- The fixed half of a friction hinge that lets nurses tilt a medical tablet on a robot; 2,000 a year.
- Mounts on a flat steel plate with three M5 screws from behind, in a line at 0 and ±34 mm, and two 4 mm pins at ±17.
- Tilt axis: parallel to that line, 28.2 mm in front of the plate and 23.4 mm above the line. An M6 bolt runs along it.
- Friction washers, 28 mm across, press on its two outer faces, 102 mm apart, with 0.9 kN. A 12 mm tube, 91.8 mm long, goes round the bolt between them and is welded in.
- The moving half must stop 15 degrees above and 2 degrees below its working position.
- The moving half's back is flat and lies 29.6 mm from the axis. In the working position it stands at 52 degrees to the plate, with its top away from it.
- A touch screen covers the plate from 12 mm above the screw line upward, and takes up the room from 4 to 11 mm off it.
- Worst case: 100 N at the tablet's top, 215 mm from the axis, against a stop.

The axis stands off the plate and needs a flat face at each end, which makes a U: a base with two ears. I cut it from 5 mm S355 and bend it at 8 mm inner radius, 1.6 times the thickness.

The bolt's 0.9 kN would pull open ears together and the friction would drift. The tube stops that. The ears' inner faces are 92 mm apart, so 0.1 mm is left at each end for getting it in. Bending alone holds that gap only to about 0.3 mm either way, so the ears are set to 92 mm over a gauge block before the tube goes in.

Each ear ends in a 15 mm radius round the bolt, enough to back the 28 mm washer fully. Two flats on its edge catch the back of the moving bracket at the two ends of the tilt, so the stops need no extra pieces.

The ears' roots lie about 28 mm below the axis, so leaning on the tablet gives 100 N x 243 mm = 24 N m there, half to each ear. At the 18 mm wide root (270 mm³) that is 45 MPa. The bend passes it on as twist, 12 N m / (0.28 x 18 x 5²) = 95 MPa of shear, which S355 stands twice over. The base is tapped M5 and reamed for the pins, since the screws come from behind. These five holes are made after bending: the outer two end 1.5 mm from the bends, which would pull them oval.

The part in CadQuery (millimetres):

```python
"""Hinge bracket. x runs along the screw line, y up the plate and z out of it; the plate's face is at z = 10 and the screw line at y = -84. SLOPE is this frame as it stands on the robot. Each ear has a flat for either end of the tilt."""

import math
import cadquery as cq

WALL = 3
SLOPE_ANGLE = 33
SLOPE = cq.Plane((230, 0, 1180), xDir=(0, 1, 0), normal=(math.cos(math.radians(SLOPE_ANGLE)), 0, math.sin(math.radians(SLOPE_ANGLE))))
TILT_AT = (295, 0, 1150)
TILT_RANGE = (-15, 2)
TABLET_LEAN = 19
TABLET = cq.Plane((355, 0, 1215), xDir=(0, 1, 0), normal=(math.cos(math.radians(TABLET_LEAN)), 0, -math.sin(math.radians(TABLET_LEAN))))
FRAME_T = 3
SCREEN_PLATE_N = 5
SCREEN_PLATE_T = 5
EAR_Y = 51
EAR_R = 15
HINGE_S = (-93, -75)
HINGE_T = 5
HINGE_BEND_R = 8
TILT_HOLE = 6.3
TILT_STOPS = ((24, 14), (-7, -14))  # the flat that ends each way of the tilt: from, to, up the tablet from the axis
HINGE_SCREWS = [(y, sum(HINGE_S) / 2) for y in (-34, 0, 34)]
HINGE_DOWELS, DOWEL_D = [(y, sum(HINGE_S) / 2) for y in (-17, 17)], 4

TILT_V = round(TABLET.toLocalCoords(cq.Vector(TILT_AT)).y, 1)
HINGE_N = SCREEN_PLATE_N + SCREEN_PLATE_T


def stop_flat(tilt, rises):
    """Where the moving bracket's back lies at that tilt, as (y, z) in this part's frame."""
    turn = cq.Location(TILT_AT, (0, 1, 0), tilt)
    points = [TABLET.toWorldCoords((0, TILT_V + v, -WALL - FRAME_T)) - cq.Vector(TILT_AT) for v in rises]
    return [SLOPE.toLocalCoords(cq.Vector((turn * cq.Location(p)).toTuple()[0])).toTuple()[1:] for p in points]


t, (s0, s1) = HINGE_T, HINGE_S
_, s, n = SLOPE.toLocalCoords(cq.Vector(TILT_AT)).toTuple()
root = HINGE_N + t + HINGE_BEND_R
stops = [p for tilt, rises in zip(TILT_RANGE, TILT_STOPS) for p in stop_flat(tilt, rises)]


def trough(half, floor, radius):
    """A long block with its two lower edges rounded, taller and longer than the bracket."""
    return (
        cq.Workplane("XY")
        .box(2 * half, 100, 80, centered=(True, True, False))
        .translate((0, s, floor))
        .edges("<Z and |Y")
        .fillet(radius)
    )


# the bent sheet, seen along y
sheet = trough(EAR_Y, HINGE_N, HINGE_BEND_R + t).cut(trough(EAR_Y - t, HINGE_N + t, HINGE_BEND_R))

# the outline of plate and ears, seen along x
outline = (
    cq.Workplane("YZ")
    .polyline([(s0, HINGE_N), (s1, HINGE_N), (s1, n - EAR_R + 1), (s, n - EAR_R + 1), (s + EAR_R - 1, n + 2), *stops, (s0, root + 9)])
    .close()
    .extrude(EAR_Y + 1, both=True)
    .union(cq.Workplane("YZ").center(s, n).circle(EAR_R).extrude(EAR_Y + 1, both=True))
    .cut(cq.Workplane("YZ").center(s, n).circle(TILT_HOLE / 2).extrude(EAR_Y + 2, both=True))
)

plate = cq.Workplane("XY", origin=(0, 0, HINGE_N))
bracket = (
    sheet.intersect(outline)
    .cut(plate.pushPoints(HINGE_SCREWS).circle(5 / 2).extrude(t))
    .cut(plate.pushPoints(HINGE_DOWELS).circle(DOWEL_D / 2).extrude(t))
)

result = bracket
```
